This is the middle reduction in the wheel drive of a small cleaning robot. It takes motion from one gear and passes it on, slower, to the wheel's gear. Heights are from the gear case's mounting face.

- Runs free on a fixed 2 mm steel pin, between bosses at z 2.6 and z 11.9.
- Driven by a 12-tooth PA6 pinion, module 0.6, profile shift +0.4, 18.0 mm away, z 6.3 to 11.5. Reduction here 4:1.
- Drives a 40-tooth PA6 gear, module 0.7, shift -0.4, 18.2 mm away, z 3 to 7.4. Reduction here 3.33:1.
- Room: 15.2 mm radius round the pin.
- Speed 300 rpm; peak torque 0.075 N m, when the wheel stalls.
- Quiet, greased once, never serviced.
- 100,000 a year.

Both ratios settle the teeth: a 48-tooth wheel of module 0.6 and a 12-tooth pinion of module 0.7, in one moulding so that no joint has to carry the torque. I use acetal, which slides well on the steel pin and on the PA6 partners.

The pinion is the loaded end. At 0.075 N m its teeth see 0.075 / 0.0042 = 18 N over the 4.4 mm that mesh, about 19 MPa with a form factor of 0.3. That suits acetal for short peaks. A profile shift of +0.4 keeps the 12 teeth from being undercut; the wheel has -0.4 to match its own pinion.

The wheel is 3.2 mm thick and starts at z 8, so it passes 0.6 mm above the output gear. Its tip radius of 14.8 mm clears the case.

A 4.2 mm hub stands proud at both ends and takes the thrust on a small radius. It is 9.1 mm long in a 9.3 mm space. The bore is 2.1 mm, free on the pin.

CAD program (build123d, mm):

```python
"""Second gear."""

import math
from build123d import *

DRAFT = 0.7
PIN_FREE = 2.1
WHEEL_STAGES = ((0.5, 10, 40), (0.6, 12, 48), (0.7, 12, 40))
SHIFT, BACKLASH = 0.4, 0.1  # in modules, for each gear
SECOND_WHEEL_Z = (8, 11.2)
GEAR_HUB_Z = (2.7, 11.8)


def outline(*points, r=0):
    """A closed outline; a point marked "via" lies on an arc between its neighbours. r rounds all corners."""
    edges, ring = [], [*points, points[0]]
    for k, p in enumerate(points):
        if len(p) == 3:
            edges.append(Edge.make_three_point_arc(ring[k - 1], p[:2], ring[k + 1]))
        elif len(ring[k + 1]) == 2:
            edges.append(Edge.make_line(p, ring[k + 1]))
    face = Face(Wire(edges))
    face = face if face.normal_at().Z > 0 else -face
    return face.fillet_2d(r, face.vertices()) if r else face


def prism(sketch, z0, z1, draft=0.0):
    """The sketch at z0, carried to z1; it narrows on the way by the draft, or widens if that is negative."""
    solids = []
    for face in sketch.faces():
        solid = Solid.extrude(Pos(0, 0, z0) * face, (0, 0, z1 - z0))
        walls = [f for f in solid.faces() if abs(f.normal_at().Z) < 0.5]
        solids.append(solid.draft(walls, Plane((0, 0, z0), z_dir=(0, 0, z1 - z0)), draft) if draft else solid)
    return solids[0] if len(solids) == 1 else Part(solids)


def peg(x, y, z0, z1, d, draft=DRAFT):
    """A round boss, or the pin that cores a hole: d across at its tip z1, wider at its root z0."""
    root, plane = d / 2 + abs(z1 - z0) * math.tan(math.radians(draft)), Plane((x, y, z0), z_dir=(0, 0, z1 - z0))
    return Solid.make_cone(root, d / 2, abs(z1 - z0), plane) if draft else Solid.make_cylinder(root, abs(z1 - z0), plane)


def bore(x, y, z0, z1, d):
    return peg(x, y, z0, z1, d, 0)


def cut(*tools):
    add(list(tools), mode=Mode.SUBTRACT)


def join(*shapes):
    add(list(shapes))


def involute(module, teeth, shift, phase=0.0):
    """A 20 degree spur outline with a tooth on +x; phase turns it by so many pitches."""
    alpha, pitch_r = math.radians(20), module * teeth / 2
    base, tip, root = pitch_r * math.cos(alpha), pitch_r + module * ((0.9 if shift > 0 else 1) + shift), pitch_r - module * (1.3 - shift)
    roll = lambda r: math.tan(math.acos(base / r)) - math.acos(base / r)
    half = lambda r: (math.pi / 2 + 2 * shift * math.tan(alpha) - BACKLASH) / teeth + roll(pitch_r) - roll(max(r, base))
    foot, points = max(base, root), []
    for k in range(teeth):
        at = lambda r, side: (r * math.cos(a := 2 * math.pi * (k + phase) / teeth + side * half(r)), r * math.sin(a))
        flank = lambda side: [at(root, side)] * (root < foot) + [at(foot, side), (*at((foot + tip) / 2, side), "via"), at(tip, side)]
        points += flank(-1) + flank(1)[::-1]
    return outline(*points)


def pinion_of(stage):
    return involute(stage[0], stage[1], SHIFT)


def wheel_of(stage):
    return involute(stage[0], stage[2], -SHIFT, 0.5)


wheel = WHEEL_STAGES[1]
wheel_z = SECOND_WHEEL_Z
pinion = WHEEL_STAGES[2]
pinion_z = (2.9, SECOND_WHEEL_Z[0])
hub_z = GEAR_HUB_Z

with BuildPart() as p:
    join(prism(wheel_of(wheel), *wheel_z), prism(pinion_of(pinion), *pinion_z))
    add(bore(0, 0, *hub_z, 4.2))
    cut(bore(0, 0, -1, 20, PIN_FREE))

result = p.part
```
